Right side of a hand-carried rack for 13 film frames. Datum: front foot corner, 185 mm right of centre; "out" is rightwards, y back, z up, in mm.
- Frames: 400 round, 380 across flats, 1.5 thick. Undersides from z 31.5, pitch 10 ± 0.05; side guide 5.7 out; support 6.2 to 10 deep.
- Rear stop: front y 286.5, z 22–162; M3 at y 291.5, z 47/137.
- Cross members below z 17.5: M4 at y 112/142/274/318, dowels 3 at y 127/296, all z 7.5.
- Bridge on z 169: M4 at y 147.5/204.5, z 175.
- Cover z 167–169, 7 out.
- Back plate flange 5.7 out: M3 at y 360, z 40/150.
- Lock wire 3: axis 8.1 out, y 35; arms z 10 and 169, sweep radius 50.5; upper tip to z 152, sinks 0.8. Bearing block y 18–52, top z 19; M3 3.6 out, y 22.5/47.5. Spring and nut, 7 wide, to z 30.
- Stacking, 4.25 out, y 193: shank 4.03 × 6 above, pin 5 × 3 below.
- Height 182, depth 386; 600 a year; washed.

Thirteen straight supports suit an extrusion, here 6063-T6, sawn to 386 mm. At 600 a year it saves cutting every slot from solid. The pitch tolerance is tighter than extrusion holds, so shelves and floors are finish-milled together, then anodised for washing.

Shelves are 9.7 mm deep, and 2 mm thick above a solid lowest ledge, with tapered, rounded front ends. They stop at y 286.5, where a pocket takes the rear stop and back plate flange. A groove 5 mm high takes the cover's edge.

M4 heads sink to leave 4.5 mm of wall under them; M3 heads are countersunk. For the lock's arms the top drops to z 162 and the foot is cut to z 15 over the front 92 mm. The bearing block gets a recess up to z 19, and its spring and nut a 9 mm wide niche. The upper pivot hole is 3.2 mm in a 4.8 mm land, which leaves 0.8 mm each side.

The model, in FreeCAD:

```python
"""Right wall."""

import math

import FreeCAD as App
import Part
from FreeCAD import Vector

DEPTH, HEIGHT = 386, 182
WALL_T, FOOT_T, FOOT_H = 10.5, 8.5, 15
FLOOR, TIP = 5.7, -4  # slots for SEMI G74 frames: floors 381.4 apart, 1.4 over the flats
SLOTS, PITCH, SHELF_T, FIRST_SHELF = 13, 10, 2, 31.5
SHELVES = [FIRST_SHELF + i * PITCH for i in range(SLOTS)]
LEDGE_Z, RAIL_Z = 18, 169
GROOVE_Z, GROOVE_FLOOR = 164, 7.5  # takes the cover's edge, and catches it if it is pressed down
ENTRY_R, TIP_R, EDGE_R = 4, 0.8, 0.5
LEAD_L, LEAD_TOP, LEAD_UNDER = 8, 0.8, 0.2  # the shelves taper to their front ends
CORNER_R = 3.5  # milled inside corners
NOTCH_Y, NOTCH_Z = 92, 162  # room for the bail's arms
M3, M3_CORE, M3_CLEAR, M3_SINK = 3, 2.5, 3.4, 6.72
M4_CLEAR = 4.5
M4_BORE = 8
SCREW_GRIP = 4.5  # wall under the sunk heads
CORE_EXTRA = 2
DOWEL_SLIP, DOWEL_ROOM = 3.02, 5  # free in the walls
MEMBER_Z = 0.5
FRONT_Y = 127
FRONT_W = 58
REAR_Y = 296
REAR_W = 72
MEMBER_SCREW_Z, MEMBER_SCREW_EDGE = 7, 14
BRIDGE_Y = 176
BRIDGE_H = 12
BLOCK_Y = 28.5
BRIDGE_SCREW_Z = BRIDGE_H / 2
BACK_Z = 95
BACK_SCREW_Y, BACK_SCREW_Z = 360, (BACK_Z - 55, BACK_Z + 55)
STOP_T = 10
STOP_Y = 286.5
STOP_Z = 92
STOP_SCREW_Z = (STOP_Z - 45, STOP_Z + 45)
STACK_X, STACK_Y = FOOT_T / 2, DEPTH / 2
STACK_SEAT = 4
STACK_SEAT_DEPTH, SOCKET_D, SOCKET_DEPTH = 7, 5.8, 4
BAIL_X, BAIL_Y = (FLOOR + WALL_T) / 2, 35
BAIL_HOLE, BAIL_IN, BAIL_SINK = 3.2, 10, 1.2  # the upper tip hangs clear of its hole's floor
LOWER_TIP = 30
CATCH_L = 34
CATCH_X = -1
CATCH_Z = 19
CATCH_SCREWS, CATCH_TAP = [(-4.5, -12.5), (-4.5, 12.5)], 6.5  # from the bail's axis
NICHE_W, NICHE_DEPTH, NICHE_Z = 9, 6.5, LOWER_TIP + 0.5  # room for spring and nut
DOWELS = [(y, MEMBER_Z + MEMBER_SCREW_Z) for y in (FRONT_Y, REAR_Y)]
BODY_SCREWS = [(y + s * (w / 2 - MEMBER_SCREW_EDGE), z) for (y, z), w in zip(DOWELS, (FRONT_W, REAR_W)) for s in (-1, 1)]
BODY_SCREWS += [(BRIDGE_Y + s * BLOCK_Y, RAIL_Z + BRIDGE_SCREW_Z) for s in (1, -1)]
STOP_SCREWS = [(STOP_Y + STOP_T / 2, z) for z in STOP_SCREW_Z]
BACK_SCREWS = [(BACK_SCREW_Y, z) for z in BACK_SCREW_Z]

LEFT, RIGHT = Vector(-1, 0, 0), Vector(1, 0, 0)
UP, DOWN = Vector(0, 0, 1), Vector(0, 0, -1)


def tapped_hole(d, core, depth):
    """The room of a blind tapped hole, down from z = 0."""
    thread = Part.makeCylinder(d / 2, depth, Vector(), DOWN)
    return thread.fuse(Part.makeCylinder(core / 2, depth + CORE_EXTRA, Vector(), DOWN))


def rounded_box(x, y, z, depth, width, height):
    """A box from x to the right, centred on (y, z), with milled corners."""
    box = Part.makeBox(depth, width, height, Vector(x, y - width / 2, z - height / 2))
    corners = [e for e in box.Edges if abs(e.CenterOfMass.x - (x + depth / 2)) < 0.01]
    return box.makeFillet(CORNER_R, corners)


def wall_section():
    """The ribbed section of both walls: x outward from the seat face, z up."""
    points = [(0, 0), (FOOT_T, 0), (FOOT_T, FOOT_H), (WALL_T, FOOT_H), (WALL_T, HEIGHT), (0, HEIGHT),
              (0, RAIL_Z), (GROOVE_FLOOR, RAIL_Z), (GROOVE_FLOOR, GROOVE_Z), (FLOOR, GROOVE_Z)]
    for z in reversed(SHELVES[1:]):
        points += [(FLOOR, z), (TIP, z), (TIP, z - SHELF_T), (FLOOR, z - SHELF_T)]
    points += [(FLOOR, FIRST_SHELF), (TIP, FIRST_SHELF), (TIP, LEDGE_Z), (0, LEDGE_Z)]
    points.append(points[0])
    return Part.Face(Part.makePolygon([Vector(x, 0, z) for x, z in points]))


def plain_wall():
    """What both walls share, as the right one; origin at the front foot of the seat face."""
    wall = wall_section().extrude(Vector(0, DEPTH, 0))
    for radius, axis, place in ((TIP_R, 0, TIP), (EDGE_R, 2, HEIGHT)):
        edges = [e for e in wall.Edges
                 if abs(e.CenterOfMass[axis] - place) < 0.01 and abs(e.CenterOfMass.y - DEPTH / 2) < 0.01]
        wall = wall.makeFillet(radius, edges)

    # Tapered and rounded shelf ends lead the frame in
    tapers = [(z, -LEAD_TOP) for z in SHELVES] + [(z - SHELF_T, LEAD_UNDER) for z in SHELVES[1:]]
    leads = []
    for z, rise in tapers:
        corner = Vector(TIP, 0, z)
        triangle = Part.makePolygon([corner, Vector(TIP, 0, z + rise), Vector(TIP, LEAD_L, z), corner])
        leads.append(Part.Face(triangle).extrude(Vector(FLOOR - TIP, 0, 0)))
    wall = wall.cut(leads)
    corner = Vector(TIP, 0, 0)
    circle = Part.Circle(Vector(TIP + ENTRY_R, ENTRY_R, 0), UP, ENTRY_R)
    entry = Part.Wire([
        Part.Arc(circle, math.pi, 1.5 * math.pi).toShape(),
        Part.LineSegment(Vector(TIP + ENTRY_R, 0, 0), corner).toShape(),
        Part.LineSegment(corner, Vector(TIP, ENTRY_R, 0)).toShape(),
    ])
    wall = wall.cut(Part.Face(entry).extrude(Vector(0, 0, GROOVE_Z)))

    # The shelves end at the rear stop
    pocket = Part.makeBox(FLOOR - TIP, DEPTH - STOP_Y, GROOVE_Z - LEDGE_Z, Vector(TIP, STOP_Y, LEDGE_Z))
    middle = Vector((TIP + FLOOR) / 2, STOP_Y, LEDGE_Z)
    pocket = pocket.makeFillet(CORNER_R, [e for e in pocket.Edges if (e.CenterOfMass - middle).Length < 0.01])
    wall = wall.cut(pocket).removeSplitter()

    holes = []
    for y, z in BODY_SCREWS:
        head = Vector(WALL_T, y, z)
        holes.append(Part.makeCylinder(M4_CLEAR / 2, 2 * WALL_T, head, LEFT))
        holes.append(Part.makeCylinder(M4_BORE / 2, WALL_T - SCREW_GRIP, head, LEFT))
    for y, z in STOP_SCREWS + BACK_SCREWS:
        head = Vector(WALL_T, y, z)
        holes.append(Part.makeCylinder(M3_CLEAR / 2, 2 * WALL_T, head, LEFT))
        holes.append(Part.makeCone(M3_SINK / 2, M3_CLEAR / 2, (M3_SINK - M3_CLEAR) / 2, head, LEFT))
    for y, z in DOWELS:
        holes.append(Part.makeCylinder(DOWEL_SLIP / 2, DOWEL_ROOM, Vector(0, y, z), RIGHT))
    holes.append(Part.makeCylinder(STACK_SEAT / 2, STACK_SEAT_DEPTH, Vector(STACK_X, STACK_Y, HEIGHT), DOWN))
    holes.append(Part.makeCylinder(SOCKET_D / 2, SOCKET_DEPTH, Vector(STACK_X, STACK_Y, 0), UP))
    return wall.cut(holes)


plain, catch_hole = plain_wall(), tapped_hole(M3, M3_CORE, CATCH_TAP)
wall = plain.cut([
    rounded_box(0, 0, HEIGHT, WALL_T, 2 * NOTCH_Y, 2 * (HEIGHT - NOTCH_Z)),
    rounded_box(0, 0, 0, WALL_T, 2 * NOTCH_Y, 2 * FOOT_H),
]).removeSplitter()
wall = wall.cut(rounded_box(CATCH_X, BAIL_Y, FOOT_H, WALL_T - CATCH_X,
                            CATCH_L + 2 * CORNER_R, 2 * (CATCH_Z - FOOT_H)))
wall = wall.cut(rounded_box(WALL_T - NICHE_DEPTH, BAIL_Y, FOOT_H, NICHE_DEPTH,
                            NICHE_W, 2 * (NICHE_Z - FOOT_H)))
upward = App.Rotation(Vector(1, 0, 0), 180)
for x, y in CATCH_SCREWS:
    place = App.Placement(Vector(BAIL_X + x, BAIL_Y + y, CATCH_Z), upward)
    wall = wall.cut(catch_hole.transformed(place.toMatrix()))
wall = wall.cut(Part.makeCylinder(BAIL_HOLE / 2, BAIL_IN + BAIL_SINK, Vector(BAIL_X, BAIL_Y, NOTCH_Z), DOWN))

result = wall
Part.show(result)
```
